A microscope stage docks against a wafer loader by pushing a block between two jaws. An adjustable stop must fix how far the block comes in, because that decides where wafers land on the stage.
- The stop stands on a flat plate and is held by one M3 cap screw, head 5.5 mm across, in a fixed thread. Sizes are from this screw's axis and the plate.
- The block's face, from 1 to 17 mm above the plate, should rest about 4 mm from the axis. Its place must be adjustable over 2 mm in all, without steps.
- The face must not touch the screw's head.
- Along the face, a switch roller begins 5.5 mm to one side and a jaw 6.5 mm to the other.
- The docked block must also press this roller, which frees the exchange of wafers. Unpressed, the roller stands 5.5 mm from the axis toward the block, and it yields 1.8 mm.
- The stage pushes with up to 20 N, and the setting must hold.
- Clean room, 15 to 30 °C, no paint that could chip.
- 120 a year.

Stepless adjustment with a single screw suggests an eccentric: a round stop with its hole 1 mm off centre. Turned about the loosened screw, it puts the contact anywhere from 3.25 to 5.25 mm from the axis, which is the 2 mm asked for and includes the wanted 4 mm.

The diameter of 8.5 mm lies between two limits. Even at the shortest setting, the face stays 3.25 - 2.75 = 0.5 mm clear of the screw's head. At the longest reach of 5.25 mm, the stop still passes the roller by 0.25 mm.

A fixed switch wouldn't suit the whole range. At the shortest setting the roller would have to yield 5.5 - 3.25 = 2.25 mm, but it has only 1.8 mm, so below 3.7 mm the block would rest on the switch and not on the stop. At the longest setting it would be pressed by only 0.25 mm, too little to rely on. The switch must therefore move with the stop, and its body has no room for slots. So the dock's designer is asked to put it on a small plate of its own, 4 mm thick. A tab of this plate, behind the roller and clear of the stop, has two slots of 3.4 x 5.4 mm, which let plate and switch move 1 mm either way. Their M3 x 8 screws need two new threads in the dock's plate, 16 mm behind the stop's axis and 5.5 and 15.5 mm to the roller's side. The switch is set after the stop, with its free roller 1.25 mm ahead of it, and so the roller is pressed by 1.25 mm at every setting. The small plate lifts the roller's middle from 8 to 12 mm, where the block's face still meets it. The model below is the stop alone.

At 7 mm tall it meets the block over almost 6 mm of height. The push acts at most 1 mm beside the screw, so it tries to turn the stop with only 20 N × 1 mm = 0.02 N·m, which the clamped screw resists by friction.

It is turned from stainless steel 303 bar and needs no coating. The 3.1 mm hole leaves 1.7 mm of wall at the thinnest place.

CAD program (CadQuery, mm):

```python
"""Dock stop. An eccentric, clamped by its screw. The origin is the middle of the round, on the plate; the screw's axis is at y = -1."""

import cadquery as cq

DOCK_STOP_D = 8.5
DOCK_STOP_H = 7
DOCK_STOP_THROW = 1


def dock_stop_blank(edge=0.3):
    return cq.Workplane("XY").circle(DOCK_STOP_D / 2).extrude(DOCK_STOP_H).edges("%CIRCLE").chamfer(edge)


blank = dock_stop_blank()
stop = blank.faces(">Z").workplane(origin=(0, 0, 0)).moveTo(0, -DOCK_STOP_THROW).hole(3.1)

result = stop
```
